A brush deck floats on a compression spring under a hanger of 3 mm steel plate. This part seats the spring's upper end and guides the 12 mm shoulder screw that runs through it. It also limits the float. One per machine, 1,000 a year.

Heights from the hanger's underside, with the deck in its working position:
- The clevis below has its top at −44 mm. The spring stands on it and is then 40 mm long; it is 32 mm outside and 26.4 inside.
- The screw's head has its underside at +26 mm.
- From there the clevis must stop after 12 mm up, and the head after 20 mm down.

The screw slides in two bought plastic bushes: 14 mm outside, 8 mm of body, with a flange of 20 × 1 mm that takes the stop. The actuator can pull or push with 750 N. Expect damp and detergent.

All the features share one axis, so this is a turned piece, in mild steel so that it can be welded to the hanger. The spring is 40 mm long above a clevis at −44, so its seat lies at −4: a collar 4 mm thick under the plate. At 35 mm across it covers the 32 mm spring all round. The collar also carries the spring's push into the plate.

The two stops set the length. The lower bush's flange must meet the clevis at −32, and the upper one the screw's head at +6, so with 1 mm flanges the steel runs from −31 to +5. That sets the bushes far apart, which keeps the screw from tilting. The lower sleeve is 24 mm across and leaves 1.2 mm to the coils, so it keeps the spring upright. A 20 mm spigot centres the part in the plate. The 14 mm bore is reamed after welding, since the heat would distort a finished seat. Bare mild steel would rust in damp and detergent, so the guide is then painted together with the hanger. The bore is plugged meanwhile, to keep the bushes' seats to size, and its middle, between the bushes, is greased.

The model, in OpenSCAD:

```openscad
// Spring guide. The spring's screw slides in a bush at each end, and their flanges end the deck's float.

$fn = 96;

DECK_RISE = 12;
GUIDE_D = 20;
GUIDE_H = 10;
GUIDE_COLLAR = [35, 4];
GUIDE_SLEEVE = 24;
GUIDE_BUSH = [12, 14, 9, 20];  // bore, outside, length and flange
BUSH_FLANGE = 1;  // the flange's thickness
SPRING_FITTED = 40;

collar = GUIDE_COLLAR[0];
height = GUIDE_COLLAR[1];
low = DECK_RISE - SPRING_FITTED - height + BUSH_FLANGE;
high = GUIDE_H - height - BUSH_FLANGE;
inner = GUIDE_BUSH[1] / 2;

rotate_extrude()
    polygon([
        [inner, low],
        [GUIDE_SLEEVE / 2, low],
        [GUIDE_SLEEVE / 2, -height],
        [collar / 2, -height],
        [collar / 2, 0],
        [GUIDE_D / 2, 0],
        [GUIDE_D / 2, high - 0.5],
        [GUIDE_D / 2 - 0.5, high],
        [inner, high]
    ]);
```
